- Joins one solid copper wire to a circuit board without stripping; a tool pushes the wire in from above.
- Datum: blade axis, z from board top; mm.
- Wire: copper 0.40 to 0.64, insulation about 1, crossing at 45 degrees to the blade's plane and resting on a floor at z 8.
- At least 5 N on each side of the copper, kept up for years, also for a thin wire after a thick one.
- Plastic well: 2.55 square with 0.5 degree draft, floor at z 1.2, a 1.0 hole through it. The blade stands across the diagonal and must hold by itself.
- Board: 1.6 thick, plated hole 1.0.
- Tool clearance: nothing above z 12.
- 0.5 A; 7.68 million a year.

A sprung fork cuts the insulation and keeps pressing on the copper. It is blanked flat from 0.46 beryllium copper in a progressive die, age-hardened to a yield of at least 1100 MPa and then tinned; with no bends it suits the quantity.

The slot is 0.40 wide. Seen along a wire at 45 degrees it has no free opening, since (0.40 - 0.46) x 0.707 is negative, so the thinnest wire also spreads the tines. A V mouth, 1.5 wide and 1 deep, cuts the insulation. The slot runs down to a round eye of 0.8 at z 3, which gives tines over 7 long and spreads the strain at their root.

The blade is 3 wide at the foot and tapers to 2.2, so the tines can move in the well. Barbs 3.3 wide bite two corners. The 0.65 tail ends 0.8 below the board.

Force on a first wire is estimated at up to 25 N a side, to be tested. The thickest wire yields the root heavily: it spreads each tine by (0.64 + 0.04) / 0.707 / 2 = 0.48, while a tine yields fully at about 25 N and springs back only 0.24 (1.05 wide, 5.5 from eye to wire, 105 N/mm).

The strip is chosen for a thin wire after a thick one. The 0.40 wire lets each tine close by 0.17; the last 0.07 of the 0.24 leaves about 7 N, where 5 N is needed. Phosphor bronze, spring temper, is cheaper and needs no oven, but misses this need. It yields at about 650 MPa, so such a tine (88 N/mm) begins to yield at 10 N and yields fully at about 15 N. It springs back 0.17 at most, and next to nothing is left of the 5 N. Softer tines are no cure for that, as a narrower tine yields sooner.

The root still yields, and the slanting wire also bends the tines out of their plane, which these sums leave out. So the blades must be tested with a 0.40 wire after a 0.64 one, for force and for cracks at the root. They must also be tested with a 0.40 wire as the first, since up to 25 N a side may notch its copper deeply.

The part in CadQuery (millimetres):

```python
"""Terminal blade. A fork whose V mouth cuts the insulation. Its barbs bite into two corners of its well; its tines have room to spread."""

import cadquery as cq

BOARD_T = 1.6
TAIL_L = BOARD_T + 0.8
BLOCK_FLOOR = 1.2
BLADE_W = 3
BLADE_TIP_W = 2.2
BLADE_TOP = 10.4
BLADE_TAIL_W = 0.65
BLADE_R = 0.2
BLADE_T, BLADE_BARB_W, BLADE_BARB_ZS = 0.46, 3.3, (2.2, 2.6)  # beryllium copper strip, age-hardened after blanking
FORK_W, FORK_MOUTH, FORK_LEAD, FORK_EYE_D, FORK_EYE_Z = 0.4, 1.5, 1, 0.8, 3  # the slot is no wider than the thinnest wire


def symmetric(*half):
    """An outline from its right half."""
    return [*half, *[(-x, *rest) for x, *rest in reversed(half)]]


BLADE_OUTLINE = symmetric((BLADE_TAIL_W / 2, -TAIL_L), (BLADE_TAIL_W / 2, BLOCK_FLOOR), (BLADE_W / 2, BLOCK_FLOOR),
                          (BLADE_BARB_W / 2, BLADE_BARB_ZS[0]), (BLADE_W / 2, BLADE_BARB_ZS[1]), (BLADE_TIP_W / 2, BLADE_TOP))
FORK_OUTLINE = symmetric((FORK_W / 2, FORK_EYE_Z), (FORK_W / 2, BLADE_TOP - FORK_LEAD), (FORK_MOUTH / 2, BLADE_TOP),
                         (FORK_MOUTH / 2, BLADE_TOP + BLADE_T))

blade = cq.Workplane("XZ").polyline(BLADE_OUTLINE).close().extrude(BLADE_T / 2, both=True).edges("|Y").fillet(BLADE_R)
fork = cq.Workplane("XZ").polyline(FORK_OUTLINE).close().extrude(BLADE_T, both=True)
eye = cq.Workplane("XZ").moveTo(0, FORK_EYE_Z).circle(FORK_EYE_D / 2).extrude(BLADE_T, both=True)

result = blade.cut(fork).cut(eye)
```
